Please design the control panel on top of a pool robot. It guides the power button, surrounds the charging socket, and presses a rubber sheet onto the pod's lid so that both places stay sealed.

Heights are from the lid, y along the robot. Button at y = −24: 16 mm face, 18 mm skirt whose shoulder must be stopped at 10 mm. Socket at y = 5: flange 13 mm across. The sheet is 2 mm thick and seals at 1.55 mm.

A rubber cap closes the socket: its 14.5 mm plug needs a 14 mm mouth and snaps under an edge 2 mm below the top face. Its tether, a 3.8 mm stem with a 6 mm soft head, passes through at y = −8.7.

Screw holes in the lid, for 2.9 mm pan heads that form their thread: (±20.5, −22) and (±20.5, 2). The panel shows through an oblong opening, 30.8 × 60.8 mm, centred on y = −10, in a cover whose face is at about 11 mm, falling to 9.6 mm at the opening's front end (y = −40). Sun, pool water, thumbs. 50,000 a year.

A visible part that lies in the sun: ASA, injection moulded, with walls of about 2 mm (2.2 at the sides, 1.6 at the wells' feet) and all openings in line with the mould's travel.

The body is an oblong, 30.4 × 60.4 mm at its foot. With its draft, nearly 0.4 mm is left all round in the cover. It stands 12 mm high, about 1 mm proud, and 2.4 mm at the front end, where the cover falls away. The screws sit on low ears 2.5 mm thick, out of sight under the cover.

Two round wells hang from the top and end 1.55 mm above the lid, which sets the squeeze of the rubber sheet whatever the screws' torque. The button's well is 18.5 mm wide under a 16.6 mm mouth, so the edge at 10 mm holds the skirt in. The socket's well is 15.6 mm under a 14 mm mouth, which leaves a 0.8 mm lip for the cap's plug to snap under.

The tether's hole is 4.4 mm: the stem slides, and the head has to be forced through once. A countersink leads it in.

The model, in CadQuery:

```python
"""Panel. Its two wells stand on the membrane: one guides the button, the other stays dry round the socket.
z is up from the pool floor, so the pod's lid is at z = 145."""

import math
import cadquery as cq

WALL = 2.5
DRAFT = 1
CLEAR_D = 3.4
POD_TOP_Z = 145
PANEL_Y, PANEL_W, PANEL_L, PANEL_Z, PANEL_WALL = -10, 30, 60, 157, 2
PANEL_SCREWS = [(x, y) for x in (-20.5, 20.5) for y in (-22, 2)]
BUTTON_Y = -24
BUTTON_D = 16
BUTTON_SKIRT_D = 18
MEMBRANE_SQUEEZED = 1.55
SOCKET_Y = 5
WELL_D = 14
WELL_LIP = 0.8
TETHER_Y = -8.7
TETHER_HOLE = 4.4


def post(x, y, z0, z1, d, draft=DRAFT):
    """A round boss or core pin, d across at z0, reaching down to z1."""
    high = z0 - z1
    tip = d / 2 - high * math.tan(math.radians(draft))
    return cq.Solid.makeCone(d / 2, tip, high, cq.Vector(x, y, z0), cq.Vector(0, 0, -1))


foot, under = POD_TOP_Z + MEMBRANE_SQUEEZED, PANEL_Z - PANEL_WALL
wells = [(BUTTON_Y, BUTTON_D + 0.6, BUTTON_SKIRT_D + 0.5), (SOCKET_Y, WELL_D, WELL_D + 2 * WELL_LIP)]  # y, mouth, bore

panel = (
    cq.Workplane("XY", origin=(0, PANEL_Y, POD_TOP_Z))
    .slot2D(PANEL_L + 0.4, PANEL_W + 0.4, 90)
    .extrude(PANEL_Z - POD_TOP_Z, taper=DRAFT)
    .faces(">Z")
    .edges()
    .fillet(0.6)
)
for x, y in PANEL_SCREWS[2:]:
    ears = cq.Workplane("XY", origin=(0, y, POD_TOP_Z)).slot2D(2 * x + 8, 8).extrude(WALL, taper=DRAFT)
    panel = panel.union(ears)

cavity = (
    cq.Workplane("XY", origin=(0, PANEL_Y, POD_TOP_Z))
    .slot2D(PANEL_L - 2 * PANEL_WALL, PANEL_W - 2 * PANEL_WALL, 90)
    .extrude(under - POD_TOP_Z, taper=DRAFT)
)
panel = panel.cut(cavity)

for y, mouth, bore in wells:
    panel = (
        panel.union(post(0, y, under + 1, foot, bore + 3.8))
        .cut(post(0, y, under, foot, bore, -DRAFT))
        .cut(post(0, y, PANEL_Z, under, mouth, -DRAFT))
    )

panel = (
    panel.copyWorkplane(cq.Workplane("XY", origin=(0, TETHER_Y, PANEL_Z)))
    .cskHole(TETHER_HOLE, TETHER_HOLE + 1.4, 90)
    .copyWorkplane(cq.Workplane("XY", origin=(0, 0, POD_TOP_Z + WALL)))
    .pushPoints(PANEL_SCREWS)
    .hole(CLEAR_D)
)

result = panel
```
